Sheets like this one are bonded into a stack 120 mm long that carries the flux and coils of a 2,500 rpm servo motor with ten poles.

- Rotor: 76.6 mm across, with 0.7 mm of air round it.
- Housing bore: 122 mm. The stack is bonded in hot, and 0.14 mm on the diameter is kept for film and shrinkage.
- Three dowels in line, 3 mm wide, stand 3 mm into the bore at the top.
- Twelve coils, each round one tooth, laid by a needle 2.4 mm wide that enters from the bore.
- An insulator at each end has two pegs of 2.4 mm, 55.5 mm either side of the axis, level with it.
- Peak flux in a tooth is about 2.1 mWb, at 208 Hz.
- Neighbouring sheets must be insulated from each other.
- Number needed: 3,000 stacks a year. The largest press gives 80 t, and a low price matters more than the last watt of loss.

At 208 Hz eddy currents cause much of the loss, so the sheet is electrical steel, M400-50A. At 0.5 mm a stack takes 240 sheets; a thinner grade loses less but needs more strokes and dearer steel. A progressive die suits 720,000 a year, and a phosphate coat insulates the faces.

The bore is 78 mm and the outside 121.86 mm. Teeth are 11 mm wide: 2.1 mWb / (11 × 120 mm²) = 1.6 T. Behind the slots, whose floor is at 54.5 mm radius, 6.4 mm of yoke carries half that flux at about 1.4 T.

Slot mouths are 3 mm wide, so the 2.4 mm needle passes. Tooth tips widen towards the bore and hold the coils in.

The keyway is 3.2 mm wide and takes the dowels with 0.2 mm of play. It and the two 2.5 mm peg holes lie behind teeth, where the iron is deepest.

CAD program (CadQuery, mm):

```python
"""Stator sheet."""

import math
import cadquery as cq

dowel_d = 3
stator_d = 122
stator_bore = 78
stack_d = stator_d - 0.14  # bonded at 130 C: the cooling housing shrinks 0.15 onto the cured film, and 0.08 of that is left at full load
notch_w, notch_depth, peg_r, peg_hole = dowel_d + 0.2, 3.3, 55.5, 2.5  # the keyway in the rim; the holes that the sheets are stacked by
sheet_t = 0.5
slots, tooth_w, slot_floor_r, slot_mouth, tooth_neck, tooth_tip = 12, 11, 54.5, 3, 41.7, 41.3


def slot_cutter():
    """One slot, along +x, open to the bore."""
    lean = math.radians(180 / slots)

    def on_flank(r):
        return (
            r * math.cos(lean) + tooth_w / 2 * math.sin(lean),
            r * math.sin(lean) - tooth_w / 2 * math.cos(lean),
        )

    half = [
        (stator_bore / 2 - 2, slot_mouth / 2),
        (tooth_tip, slot_mouth / 2),
        on_flank(tooth_neck),
        on_flank(math.sqrt(slot_floor_r**2 - tooth_w**2 / 4)),
    ]
    other_half = [(x, -y) for x, y in half[::-1]]
    return (
        cq.Workplane("XY")
        .polyline(other_half + half)
        .threePointArc((slot_floor_r, 0), other_half[0])
        .close()
        .extrude(sheet_t)
        .edges("|Z")
        .edges(">X")
        .fillet(0.8)
    )


teeth = [360 / slots * k for k in range(slots)]
slot_angles = [a + 180 / slots for a in teeth]
pegs_at = [(-peg_r, 0), (peg_r, 0)]

piece = cq.Workplane("XY").circle(stack_d / 2).circle(stator_bore / 2).extrude(sheet_t)

slot = slot_cutter()
for angle in slot_angles:
    piece = piece.cut(slot.rotate((0, 0, 0), (0, 0, 1), angle))

notch = (
    cq.Workplane("XY")
    .center(0, stator_d / 2)
    .rect(notch_w, 2 * notch_depth)
    .extrude(sheet_t)
    .edges("|Z")
    .fillet(0.3)
)
peg_holes = cq.Workplane("XY").pushPoints(pegs_at).circle(peg_hole / 2).extrude(sheet_t)

result = piece.cut(notch).cut(peg_holes)
```
